In a four-pinion differential, one shaft runs right across the case. The other two pinions each turn on a short shaft, which is the part wanted here: 120,000 a year.

All distances are from the axle's centre, outwards.
- The through shaft is 20 mm thick and has a 12 mm cross hole at the centre. The short shaft's inner end rests in it, and its twin enters from the far side.
- The bevel pinion has a 20.08 mm bore and lies between 26 and 51.
- The case has a 20 mm hole from 52 to 70. A 6 mm pin crosses it at 60, parallel to the axle.
- With the lock in, the pinion can push with 80 kN, centred at 35, round the axle and in both directions.

The pinion turns slowly on the shaft, in oil that has to find its way into the bore.

The inner end can be no thicker than the 12 mm hole, and that decides the design. With 80 kN at 35 mm, the case holds the outer end at 60 and the through shaft the inner end at about 5.5, which takes 37 kN.

The spigot is 11.8 mm thick and starts 1 mm from the centre, clear of its twin. A sharp shoulder would crack, so it swells through an R10 blend and a 30 degree cone. Bending is worst in the blend: 37 kN x 7 mm on 12.5 mm of steel, about 1,350 MPa. Carburised 16MnCr5 bears that for a limited number of peaks.

The body is 19.98 mm. Two flats, 1 mm deep, let oil under the pinion. They face along the axle, square to the load, so they take nothing from the bearing side. The pin's hole is 6.3 mm.

It is turned from bar, drilled, milled, carburised, ground and phosphated against scuffing.

CAD program (OpenSCAD, mm):

```openscad
// Stub shaft.

$fn = 96;

SHAFT_D = 20;
SHAFT_END = 68;
SPIGOT_D = 12;
PIN_R = 60;
PIN_D = 6;

// a stub's spigot bears over a third of its pinion's load, and swells to the shaft in a long blend
SPIGOT_R = SPIGOT_D / 2 - 0.1;
SPIGOT_END = 12.5;
SPIGOT_BLEND = 10;
SPIGOT_TAPER = 30;

// two flats under each bevel pinion, square to its load, let oil into its bore
OIL_FLAT = 9;
OIL_FLAT_AT = 35;
OIL_FLAT_L = 28;
OIL_FLAT_R = 5;

SHAFT_R = SHAFT_D / 2 - 0.01;
BLEND_L = SPIGOT_BLEND * tan(SPIGOT_TAPER / 2);  // from the blend's corner to each end of its arc
BLEND_STEPS = 8;

// its spigot rests in the long shaft
module shaft() {
    blend = [
        for (i = [0 : BLEND_STEPS])
            let (a = SPIGOT_TAPER * i / BLEND_STEPS)
            [SPIGOT_R + SPIGOT_BLEND * (1 - cos(a)), SPIGOT_END - BLEND_L + SPIGOT_BLEND * sin(a)]
    ];

    rotate_extrude()
        polygon(concat(
            [[0, 1], [SPIGOT_R - 0.5, 1], [SPIGOT_R, 1.5]],
            blend,
            [
                [SHAFT_R, SPIGOT_END + (SHAFT_R - SPIGOT_R) / tan(SPIGOT_TAPER)],
                [SHAFT_R, SHAFT_END - 1],
                [SHAFT_R - 1, SHAFT_END],
                [0, SHAFT_END]
            ]
        ));
}

module oil_flats() {
    for (side = [-1, 1])
        translate([side * (OIL_FLAT + OIL_FLAT_R), 0, OIL_FLAT_AT])
            rotate([90, 0, 0])
                linear_extrude(height = 2 * SHAFT_R, center = true)
                    hull()
                        for (end = [-1, 1])
                            translate([0, end * OIL_FLAT_L / 2])
                                circle(r = OIL_FLAT_R);
}

module pin_hole() {
    translate([0, 0, PIN_R])
        rotate([0, 90, 0])
            cylinder(r = PIN_D / 2 + 0.15, h = SHAFT_D + 2, center = true);
}

difference() {
    shaft();
    oil_flats();
    pin_hole();
}
```
